A round cap closes the dish over each drive wheel of an indoor robot. Service staff pull it off without tools to reach the wheel's end screw. Two per robot, 2,000 a year.

Sizes are from the back face of the dish and its centre:
- The dish's floor is 2.2 mm thick. Its wall is 114.6 mm across inside at the floor, and ends 11 mm up.
- Six small seats stand 8 mm up, close to the wall.
- Two slots pass through the floor, each 3 wide and 10.8 long, with their outer edges 42 mm from the centre.
- Two screw heads, 2.2 mm high, lie on the floor 46 mm from the centre, away from the slots.
- A hole 26 mm across, 35.5 mm below the centre, leads through the floor to the wheel's end screw. The wheel turns behind the floor, 5 mm from it at the lower slot.
- Nothing may stand more than 18 mm out, or it would touch a wall before the safety edge does.

It is seen from close by, wiped with a damp cloth and kicked now and then.

Tool-free removal and a clean face call for snap hooks, and ABS moulds them in one piece with the dome. The cover is 114 mm across, which leaves a narrow even gap in the dish. It rests on the six seats with a flat rim 2 mm wide. The crown reaches 17 mm, inside the 18 allowed, and the curve stiffens a wall that thins from 2.2 mm at the crown to 1.9 mm at the hooks.

Two hooks, about 10 mm wide, pass through the slots. Each arm is thinned to about 1.3 mm where it goes through the floor, so it bends there. Its barb catches 0.85 mm behind the floor and is sloped on both sides: a push snaps it in and a firm pull frees it. On a plain dome, though, fingers can't start that pull: its edge lies 2 mm below the dish's rim, behind a gap of about 0.7 mm, and the dome within reach slopes less than 30°, too flat to grip. So the edge has a finger notch 20 mm wide and 15 mm deep, with 10 mm of room under the dome for a fingertip.

The cover snaps in either way round, so the notch must keep away from the hole to the wheel both ways. Seen from outside, the dish's slots lie on a line that rises to the right at 45°. The notch stands 45° clockwise from that line, which puts it level with the dish's centre, on the right or the left. Either way it is about 38 mm from the hole, and clear of the seats and screw heads. Midway between the hooks, it could end up only about 12 mm from the hole. Removal by hand still needs a test, and so does whether a child's finger can reach that hole.

The tool parts at the rim. Two slides form the notches beside the barbs, which a straight pull could not release. Solid arms would be about 2.6 mm thick where they join the 1.9 mm wall, and sink marks would show on the face. So slots down the whole length of each arm split it into four ribs, 2 mm apart and 1.1 mm thick at the wall, which is under 60% of the wall's own thickness. That leaves about 40% of a solid arm's snap force, so the hold needs a test too.

The part in CadQuery (millimetres):

```python
"""Side cover."""

import math
import cadquery as cq

WALL = 3
DRAFT = 1.5
RING_H = 11
COVER_HOOK_X = 42
COVER_SEAT = 8
COVER_D, COVER_CROWN = 114, 6
HOOK_W = 10
HOOK_BARB = 0.85
HOOK_RAMP = 1.2
HOOK_SLOT, HOOK_SLOT_PITCH = 2, 3.1  # three slots leave four thin ribs, which don't mark the face
FINGER_W, FINGER_DEPTH, FINGER_ANGLE = 20, 15, -45  # turned from the hooks' line, the notch lies level with the dish's centre


def taper(length, draft=DRAFT):
    """What a drafted face gains over a length."""
    return abs(length) * math.tan(math.radians(draft))


def rib(w, h, start, end, draft=DRAFT, r=0):
    """A drafted oblong rib or recess along z: w by h at the start, widening toward the end."""
    sections = []
    for at, g in ((start, 0), (end, taper(end - start, draft))):
        section = cq.Sketch().rect(w + 2 * g, h + 2 * g)
        if r:
            section = section.vertices().fillet(r + g).reset()
        sections.append(section.moved(cq.Location(cq.Vector(0, 0, at))))
    return cq.Workplane("XY").placeSketch(*sections).loft(ruled=True)


HOOK_NOTCH = WALL + 0.8


def hook_section(root, catch, face, t):
    """A snap hook (along, across): its arm is notched where it passes the dish's floor, and its barb has a ramp each way, so a pull frees it."""
    barb, crest = face + HOOK_BARB, catch - HOOK_RAMP
    return [(root, barb + 0.3), (catch + HOOK_NOTCH, barb), (catch + HOOK_NOTCH, face), (catch, face), (crest, barb), (crest - 0.4, barb),
            (crest - 2.4, face - 0.3), (crest - 2.4, face - t), (root, face - t - 0.4)]


def cover_dome(under=0):
    foot = RING_H - 2
    radius, rise = COVER_D / 2 - 2 * under, COVER_CROWN + 2 - under
    return (
        cq.Workplane("YZ")
        .moveTo(0, foot)
        .lineTo(radius, foot)
        .ellipseArc(radius, rise, 0, 90)
        .close()
        .revolve(360, (0, 0), (0, 1))
    )


hooks = (
    cq.Workplane("XZ")
    .polyline([(x, z) for z, x in hook_section(15, -0.05, COVER_HOOK_X, 1.2)])
    .close()
    .extrude(HOOK_W, both=True)
    .mirror("YZ", union=True)
    .intersect(rib(COVER_D, HOOK_W, -4, RING_H + 2.3, 0.6))
)
slot = rib(COVER_D, HOOK_SLOT, RING_H + 3, -5, 0.5)
for k in (-1, 0, 1):
    hooks = hooks.cut(slot.translate((0, k * HOOK_SLOT_PITCH, 0)))

finger_notch = (
    rib(2 * FINGER_DEPTH, FINGER_W, COVER_SEAT - 1, RING_H + COVER_CROWN, r=5)
    .translate((COVER_D / 2, 0, 0))
    .rotate((0, 0, 0), (0, 0, 1), FINGER_ANGLE)
)

rim = (
    cq.Workplane("XY", origin=(0, 0, COVER_SEAT))
    .circle(COVER_D / 2)
    .circle(COVER_D / 2 - 2)
    .extrude(RING_H - 2 - COVER_SEAT)
)

cover = cover_dome().cut(cover_dome(2.2)).union(rim).cut(finger_notch).union(hooks)

result = cover
```
